This is the visible antenna of a toy tank. It carries and protects a bought radio element, and children will bend it, pull it and fall on it.

Measured upward from the fold's pin axis:

- The element is a 3.9 mm brass sleeve from 5 to 28 mm, then a 0.7 mm core up to 55 mm. It is pushed in from below and must stay put.
- The foot's tongue is 5.11 mm wide at the pin, with a rounded top of radius 3.3 mm. Its collar lies 4.4 mm below the pin.
- Two 2 mm pins enter from the sides. Their heads are 3.4 mm across and 0.5 mm high, and seat 3.8 mm from the middle.
- The mast folds fore and aft, and must give way when pushed across.
- Pull along it: 20 N.
- It must not screen 2.4 GHz.
- Height above the pin: at most 58.5 mm, with the mast at its forward lean of 11.3°. The tank is 110 mm high, and the pin lies 51.5 mm above the ground.
- 100,000 are needed a year.

A push fore and aft is taken by the fold, but one from the side has no hinge. The material has to bend instead, so the sleeve is moulded in a tough TPU of about Shore 55 D, which also lets radio through. The element's brass sleeve stays stiff, so the mast bends above it, from 28 mm up; below it only the ears give.

It is 59.6 mm long from the pin. At its lean the tip stands (59.6 - 3.1) × cos 11.3° + 3.1 = 58.5 mm above the pin, just at the limit. It tapers from 8.4 to 6.2 mm. A long core pin forms the bore, which needs draft. I use that draft: the bore starts at 4.2 mm and narrows below 3.9 mm about 18 mm up, so the upper part of the radio sleeve is gripped without glue.

Two round ears straddle the tongue with a slight squeeze. Each is about 1.26 mm thick under the pin's head, so 20 N gives 10 / (2 × 1.26) = 4 MPa at the eyes. The eyes are 1.92 mm, tight on the pins, which adds friction. Three grooves near each end are styling.

The model, in CadQuery:

```python
"""Mast. A tough sleeve of Shore 55 D and 40 MPa: a push along the tank folds it, one across bends it aside.
Its origin is the middle of the knuckle."""

import math
import cadquery as cq

FINE_DRAFT = 0.6
MAST_PIN_Z = 51.5
MAST_LEAN = 11.3
HEIGHT = 110
MAST_D = 8.4
MAST_TIP_D = 6.2
FORK_W = 5.0
MAST_BORE = 4.2
MAST_EYE = 1.92
RIVET_SEAT = 3.8
RIVET_HEAD = (3.4, 0.5)
MAST_LENGTH = (HEIGHT - MAST_PIN_Z - MAST_TIP_D / 2) / math.cos(math.radians(MAST_LEAN)) + MAST_TIP_D / 2
MAST_RINGS = [7.6, 9.5, 11.4, 46.6, 48.5, 50.4]


def mast_fork():
    top = FORK_W / 2
    bottom = top + 9.5 * math.tan(math.radians(FINE_DRAFT))
    outline = [(-top, 3.5), (top, 3.5), (bottom, -6), (-bottom, -6)]
    return cq.Workplane("XZ").polyline(outline).close().extrude(6, both=True)


def mast_bore():
    length = MAST_LENGTH - 7
    end = MAST_BORE / 2 - length * math.tan(math.radians(FINE_DRAFT))
    return cq.Workplane(obj=cq.Solid.makeCone(MAST_BORE / 2, end, length, cq.Vector(0, 0, 3.5)))


r, tip = MAST_D / 2, MAST_TIP_D / 2
radius = lambda z: r + (tip - r) * max(z - 5, 0) / (MAST_LENGTH - tip - 5)
diagonal = tip * math.sqrt(0.5)

mast = (
    cq.Workplane("XZ")
    .moveTo(0, -r)
    .lineTo(r, -r)
    .lineTo(r, 5)
    .lineTo(tip, MAST_LENGTH - tip)
    .threePointArc((diagonal, MAST_LENGTH - tip + diagonal), (0, MAST_LENGTH))
    .close()
    .revolve(360, (0, 0, 0), (0, 1, 0))
)
rings = (
    cq.Workplane("XZ")
    .pushPoints([(radius(z) + 0.15, z) for z in MAST_RINGS])
    .circle(0.5)
    .revolve(360, (0, 0, 0), (0, 1, 0))
)
mast = mast.cut(rings)

# Two round ears that take the foot's tongue between them
around_ears = (
    cq.Workplane("YZ")
    .moveTo(0, -3)
    .rect(12, 6)
    .extrude(6, both=True)
    .cut(cq.Workplane("YZ").circle(r - 0.1).extrude(7, both=True))
)
mast = mast.cut(around_ears).cut(mast_fork())

eye = cq.Workplane("YZ").circle(MAST_EYE / 2).extrude(r + 1, both=True)
seat = cq.Workplane("YZ", origin=(RIVET_SEAT, 0, 0)).circle((RIVET_HEAD[0] + 0.3) / 2).extrude(1)
mast = mast.cut(eye).cut(seat).cut(seat.mirror("YZ"))
mast = mast.cut(mast_bore())

result = mast
```
